This part carries one rotor of a four-rotor washing aircraft and brings its leads out from the hub. Measured from its inner end, two 8 mm wide clamps with 30 mm bores grip it at 4 and 49 mm. The motor mount's 30.1 mm socket takes it from 427 to 457 mm, where it stops. An M3 screw pins it from above at 4 mm, and another from below at 432 mm. The rotor's axis is at 487 mm and lifts with up to 65 N. Two 3.6 mm power leads and two thin ones run inside. It works in spray, and water that gets in must drain outside the hub's wall, which stands at 72 mm. We need 120 a year.

The clamps fix the outside at 30 mm, and the leads want an open bore, so this is a tube: stock 6061-T6 with a 1 mm wall, sawn to 457 mm.

Thrust acts 434 mm beyond the outer clamp's face: 65 N x 434 mm = 28.2 N m. On a section modulus of 639 mm³ that is 44 MPa, against a yield near 276 MPa. At the rotor's axis it rises about 2.7 mm. The tube weighs 112 g.

Three holes are drilled in a jig, each through one wall only. Those for the screws are 3.2 mm, on top at 4 mm and underneath at 432 mm. A 2 mm drain lies underneath at 82 mm, 10 mm outside the hub's wall. Thrust puts the underside in tension, so I check that hole: 41 MPa there, times three at its edge, is 124 MPa.

Anodising protects the tube from the spray.

CAD program (FreeCAD, mm):

```python
"""Arm."""

import FreeCAD as App
import Part
from FreeCAD import Vector

rotor_r = 525  # this, clamp_r and arm_weep_r count from the hub's axis; the tube's inner end lies at arm_root
weep_d = 2
clamp_t = 8
clamp_r = (42, 87)
arm_d, arm_wall = 30, 1
arm_root = clamp_r[0] - clamp_t / 2
arm_weep_r = 120
tube_lead_hole = 7
mount_floor_x = -30
pinch_x = -55
arm_l = rotor_r + mount_floor_x - arm_root


def drill(d, depth, origin, way):
    """A drill's cylinder, from a place on a face that looks out along way."""
    return Part.makeCylinder(d / 2, depth, origin, -way)


def tube(d, wall, length):
    """Stock tube along x, from 0."""
    outer = Part.makeCylinder(d / 2, length, Vector(0, 0, 0), Vector(1, 0, 0))
    inner = Part.makeCylinder(d / 2 - wall, length, Vector(0, 0, 0), Vector(1, 0, 0))
    # a quarter turn keeps the seam clear of the holes above and below
    return outer.cut(inner).rotated(Vector(0, 0, 0), Vector(1, 0, 0), 90)


def arm_holes(leads):
    """Distance from the tube's inner end, side (1 above, -1 below) and diameter."""
    holes = [(clamp_r[0], 1, 3.2), (arm_weep_r, -1, weep_d), (rotor_r + pinch_x, -1, 3.2), *[(r, 1, tube_lead_hole) for r in leads]]
    return [(r - arm_root, side, d) for r, side, d in holes]


d = arm_d
wall = arm_wall
length = arm_l
holes = arm_holes([])

piece = tube(d, wall, length)
for x, side, hole in holes:
    piece = piece.cut(drill(hole, d / 4, Vector(x, 0, side * d / 2), Vector(0, 0, side)))

result = piece
Part.show(result)
```
